The body of an outdoor robot needs removable covers along its sides, against rain, mud and crop. They carry no structural load, but staff take them off often to reach cables.

- Fixing points: four M5 threads in steel flanges, at ±183 mm along the body and ±75 mm in height. The middle of these four is the datum.
- Next cover: the same pattern repeats every 397 mm. Covers must not touch.
- Above: the deck's lower edge is 100 mm over the datum.
- Below: the edge of the floor sheet, 101 to 102.5 mm under the datum, should be hidden.
- The flanges' outer faces are flush, and nothing stands out between them.
- Five on each machine, 300 a year.

Nothing here asks for depth, so the cover is a flat sheet with four holes: laser cut, powder coated, no bend. I use 5052 aluminium 2 mm thick. It resists wet fields where the paint is scratched, and a panel weighs 394 × 202 × 2 mm × 2.68 g/cm³ = 0.43 kg, easy to hold in one hand while the screws go in.

The length is 394 mm, which leaves 3 mm to the next panel at the 397 mm pitch. The sheet reaches 98 mm up, 2 mm short of the deck's edge, and 104 mm down, 1.5 mm past the floor sheet. The holes are 6.5 mm. Holes of 5.5 mm would give an M5 screw only 0.25 mm of play each way; the flanges at the two ends are welded on separately and can stand 1 mm wrong to each other, so some screws would miss their threads. With 6.5 mm, 0.75 mm of play each way takes up that error, and still leaves 1.5 mm to the next panel. But a panel can then sit 0.75 mm high. With its lower edge at 103 mm it would reach only 0.5 mm past the floor sheet, and the sheet's edge could show; at 104 mm that edge stays hidden. The corners have a 3 mm radius, so they do not cut hands.

CAD program (CadQuery, mm):

```python
"""Side panel. The middle of its four holes, the datum, is at x = 0, z = 936; its outer face is at y = 320."""

import cadquery as cq

SKIN = 2
SIDE_Y, SIDE_LOW, SIDE_TOP = 320, 832, 1034  # the lower edge hides the floor sheet even when the panel sits high
PANEL_L = 394
PANEL_EDGE = 14
RIB_Z = 936
PANEL_ROW = 75
PANEL_HOLE = 6.5  # for M5, with play for two flanges that stand 1 mm wrong to each other

panel = (
    cq.Workplane("XZ", origin=(0, SIDE_Y, 0))
    .center(0, (SIDE_LOW + SIDE_TOP) / 2)
    .rect(PANEL_L, SIDE_TOP - SIDE_LOW)
    .extrude(SKIN)
    .edges("|Y")
    .fillet(3)
    .faces(">Y")
    .workplane(origin=(0, SIDE_Y, RIB_Z))
    .rarray(PANEL_L - 2 * PANEL_EDGE, 2 * PANEL_ROW, 2, 2)
    .hole(PANEL_HOLE)
)

result = panel
```
